Design the axle that carries both drive wheels of a 300 g floor toy. Measure from the middle of the axle.

It turns in plain 2.1 mm holes in a housing whose walls stand from 7.3 to 8.8 mm on both sides. The housing parts at the holes' centre line, so the axle is laid in with its gear and wheels on. Each wheel has a blind bore of 1.97 mm that starts at 9.05 mm and ends at 14 mm. On one side only, a bevel gear with the same bore fills 2.4 to 7.2 mm; its inner face must be held at 2.4 mm exactly, as that sets the mesh. The gear goes on from the end.

With the wheels held, the motor puts 155 mN m on the axle through a tooth force of 33 N, 3.5 mm from the middle. Indoor use; 200,000 a year.

The stall is the case that counts; the toy's weight is only 3 N. In a 2 mm axle, 155 mN m makes 16 × 155 / (π × 2³) = 99 MPa of shear, and the tooth force bends it with about 140 MPa between the housing's walls. Cold-worked low-carbon steel stands this.

The axle is 28 mm long, so the wheels' blind bores stop on its ends and set the track. A collar 3 mm across and 1.5 mm long ends at 2.4 mm from the middle, and the bevel gear is pressed against it. Heading forms this collar in the wire, where turning would cut the whole length down from 3 mm.

Knurls under both wheels and under the gear carry the torque. Smooth, the press of 0.03 mm grips the plastic gear with about 23 MPa and holds at best 0.2 × 23 × π × 2 × 4.8 × 1 = 139 mN m, short of the 155, and less as the plastic creeps. So 12 straight ridges are pressed up from the rod to 2.15 mm across their tips, from 9.5 to 13.5 mm on both sides and from 3 to 6.8 mm under the gear. They stand 0.075 mm proud, so even without the press those under the gear carry the torque at 155 / (12 × 0.075 × 3.8 × 1.04) = 44 MPa on their flanks, where acetal yields at about 65; under the wheels, which share the torque, it is about half. The gear passes over one wheel's ridges on its way, so its own are turned by half a pitch, 15°, to bite plastic that is not yet grooved. The stretches in the housing's walls stay smooth. Chamfers of 0.2 mm lead the ends into the bores, and nickel keeps off rust.

The model, in build123d:

```python
"""Drive axle. It stands on one end at z = 0; its middle, from which the brief measures, lies at z = 14, and the gear's side is up."""

from collections import namedtuple
from build123d import *

SHAFT = 2
JOURNAL = 3
SHAFT_POINT = 0.2
TURRET_PINION = 9
AXLE_CROWN = 12
Bevel = namedtuple("Bevel", "teeth mate shift toe back hub radius")  # toe, back and hub are measured from the middle of the axle
CROWN_BEVEL = Bevel(AXLE_CROWN, TURRET_PINION, -0.1, 2.4, 5.6, 7.2, 6.2)
DRIVE_AXLE_LENGTH = 28
AXLE_COLLAR = 1.5
AXLE_JOURNAL = (DRIVE_AXLE_LENGTH / 2 + CROWN_BEVEL.toe - AXLE_COLLAR, DRIVE_AXLE_LENGTH / 2 + CROWN_BEVEL.toe)
AXLE_KNURL, RIDGES = 2.15, 12  # the diameter across the ridges' tips, and their number
# Each knurl: its start and end from the middle of the axle, and its turn. The gear's bites between the grooves that a wheel's has cut.
KNURLS = [(-13.5, -9.5, 0), (3, 6.8, 180 / RIDGES), (9.5, 13.5, 0)]
UP = (Align.CENTER, Align.CENTER, Align.MIN)
length = DRIVE_AXLE_LENGTH
journal = AXLE_JOURNAL

with BuildPart() as rod:
    Cylinder(SHAFT / 2, length, align=UP)
    chamfer(rod.edges().filter_by(GeomType.CIRCLE), SHAFT_POINT)
    if journal:
        low, high = journal
        with Locations((0, 0, low)):
            Cylinder(JOURNAL / 2, high - low, align=UP)
    # Straight knurls under the wheels and the gear
    for start, end, turn in KNURLS:
        with BuildSketch(Plane.XY.offset(length / 2 + start)):
            with PolarLocations(AXLE_KNURL / 2 - 0.15, RIDGES, turn):
                RegularPolygon(0.15, 4)
        extrude(amount=end - start)

result = rod.part
```
